Two-blade propeller for a toy quadcopter, turning anticlockwise seen from above. Zero is the top of the sleeve that carries it, on the rotor's axis.

The sleeve is 4.06 mm across at the top and widens to 4.3 mm at z −14. Over its top 4.5 mm it has a flat, 1.55 mm from the axis. A 1.7 × 6 mm tapping screw enters its end from above.

The next rotor, of equal size, turns 132 mm away at the same height. A fixed collar ends at z −14.5. Beside it the motor's fixed cap rises to z −9, between radii of 6 and 17 mm. Guard spokes pass below, with their tops at z −14 near the hub and z −6 at radius 64 mm.

It must lift 0.28 N at about 4,550 rpm and 0.45 N at 5,750 rpm, with a torque of up to 5.3 mN m. Blades will hit furniture. Owners change them, and clockwise ones exist too, so the hand must be readable. Quantity: 200,000 a year.

Hover power falls as the disc grows, so the propeller fills its room: 128 mm across, which leaves about 4 mm to the next rotor's tips.

Each blade is widest at radius 19 mm, with a chord of 20 mm at 22°. It narrows and flattens to about 16° near the tip, where the air meets it faster. It is 1.0 mm thick where it is widest and 0.9 mm at the tip, with 4% camber. At 5,750 rpm a blade of about 0.7 g pulls with some 8 N, which is under 1 MPa at its root; its lift adds a few MPa in bending. PP is chosen for the knocks: it bends where a stiffer plastic would chip.

The hub reaches 13 mm down the sleeve, which keeps the disc true. A flat inside it takes the torque, so the screw only holds it down, through a 1.1 mm floor. One pip under each blade marks the anticlockwise hand. It is injection moulded, with the parting along the blades' mean lines.

CAD program (CadQuery, mm):

```python
"""Red propeller CCW, drawn at its height above the floor: the sleeve's top, which is the brief's zero, is at z = 88."""

import math
import cadquery as cq

DRAFT = 1
SMALL_CLEAR = 1.9
SMALL_WELL = 3.6
PIP_D, PIP_H, PIP_PITCH, PIP_AT = 1.6, 0.3, 3, 17.5
BUSH_L = 3
BUSH_Z = (59.3, 70.9)
END_PLAY = 0.15  # gap between the rotor's upper bearing bush and the sleeve above it
SLEEVE_D = 4.3
SLEEVE_TOP = 88
SLEEVE_FLAT = 1.55
FLAT_L = 4.5
PROP_D, HUB_D, HUB_BOTTOM, HUB_WAIST, HUB_TOP, HUB_FLOOR = 128, 6.6, 74.8, 89.7, 91.2, 1.1
BLADE = [(0.6, 2.7, 90.1, -2.7, 89.3, 1.3), (3.5, 4.7, 90.3, -3.6, 88.5, 1.3), (7, 5.5, 90.4, -6, 87.2, 1.3), (12, 5.5, 90.4, -9.7, 85, 1.2), (16, 5.5, 90.4, -12.5, 83.2, 1.1),
         (19, 5.5, 90.4, -13.3, 82.7, 1.1), (23, 5.5, 90.4, -12.9, 82.9, 1.1), (30, 5.5, 90.4, -11.6, 83.7, 1), (40, 5.5, 90.4, -9.7, 84.9, 1), (50, 5.5, 90.4, -7.7, 86.1, 0.9),
         (57, 5.5, 90.4, -6.3, 86.9, 0.9), (60.5, 5.4, 90.4, -5.5, 87.3, 0.9), (62.8, 4.5, 90.1, -4.3, 87.6, 0.9), (PROP_D / 2, 2.5, 89.6, -2.3, 88.2, 0.9)]
CAMBER = 0.04
SLEEVE_BOTTOM = BUSH_Z[1] + BUSH_L + END_PLAY


def turned(*points):
    """A body of revolution about z through (r, z) points."""
    return cq.Workplane("XZ").polyline(points).close().revolve(360, (0, 0, 0), (0, 1, 0))


def drum(d, z0, z1, lean=DRAFT):
    """A round boss, d across at z0, that narrows toward z1."""
    r1 = d / 2 - abs(z1 - z0) * math.tan(math.radians(lean))
    return turned((0, z0), (d / 2, z0), (r1, z1), (0, z1))


def bore(d, mouth, end, lead):
    """A hole of diameter d from its mouth, which has a lead-in, to its end."""
    way = math.copysign(1, end - mouth)
    return turned((0, mouth), (d / 2 + lead, mouth), (d / 2, mouth + way * lead), (d / 2, end), (0, end))


def pips(hand, root, tip):
    """The mark of a hand of rotor, in a row along x."""
    return [drum(PIP_D, root, tip, lean=5).translate((x, 0, 0)) for x in ((0,) if hand > 0 else (-PIP_PITCH / 2, PIP_PITCH / 2))]


def camber_line(station, t, hand):
    """The point at t of the chord on a blade's mean line."""
    r, lead_y, lead_z, trail_y, trail_z, _ = station
    lead, trail = cq.Vector(r, hand * lead_y, lead_z), cq.Vector(r, hand * trail_y, trail_z)
    return lead + (trail - lead) * t + cq.Vector(0, 0, 4 * CAMBER * (trail - lead).Length * t * (1 - t))


def blade_section(station, hand):
    spots = [(1 - math.cos(math.pi * k / 8)) / 2 for k in range(9)]
    faces = [[camber_line(station, t, hand) + cq.Vector(0, 0, way * station[-1] / 2 * (4 * t * (1 - t)) ** 0.25) for t in spots] for way in (1, -1)]
    return cq.Wire.assembleEdges([cq.Edge.makeSpline(points, parameters=list(range(9))) for points in faces])


def sleeve_form(play, bottom):
    """The sleeve's outside, with the flat that drives the propeller."""
    d = SLEEVE_D + 2 * play + 2 * (SLEEVE_BOTTOM - bottom) * math.tan(math.radians(DRAFT / 2))
    flat = (
        cq.Workplane("XY", origin=(-4, SLEEVE_FLAT + play, SLEEVE_TOP - FLAT_L + 4 * play))
        .box(8, 4 - SLEEVE_FLAT - play, FLAT_L - 4 * play + 1, centered=False)
    )
    return drum(d, bottom, SLEEVE_TOP, DRAFT / 2).cut(flat)


hand = 1

blade = cq.Workplane(obj=cq.Solid.makeLoft([blade_section(station, hand) for station in BLADE]))
flare = (HUB_WAIST - HUB_BOTTOM) * math.tan(math.radians(DRAFT / 2))
prop = (
    turned((0, HUB_BOTTOM), (HUB_D / 2 - flare, HUB_BOTTOM), (HUB_D / 2, HUB_WAIST), (HUB_D / 2 - 0.05, HUB_TOP), (0, HUB_TOP))
    .union(blade)
    .union(blade.rotate((0, 0, 0), (0, 0, 1), 180))
)

mark = camber_line(min(BLADE, key=lambda station: abs(station[0] - PIP_AT)), 0.4, hand)
for pip in pips(hand, mark.z + 0.05, mark.z - 0.9 - PIP_H):
    pip = pip.translate((PIP_AT, mark.y, 0))
    prop = prop.union(pip).union(pip.rotate((0, 0, 0), (0, 0, 1), 180))

result = (
    prop
    .cut(sleeve_form(0.05, HUB_BOTTOM - 1))
    .cut(bore(SLEEVE_D, HUB_BOTTOM, HUB_BOTTOM + 0.5, 0.25))
    .cut(bore(SMALL_WELL, HUB_TOP, SLEEVE_TOP + HUB_FLOOR, 0.15))
    .cut(drum(SMALL_CLEAR, SLEEVE_TOP - 1, HUB_TOP, lean=0))
)
```
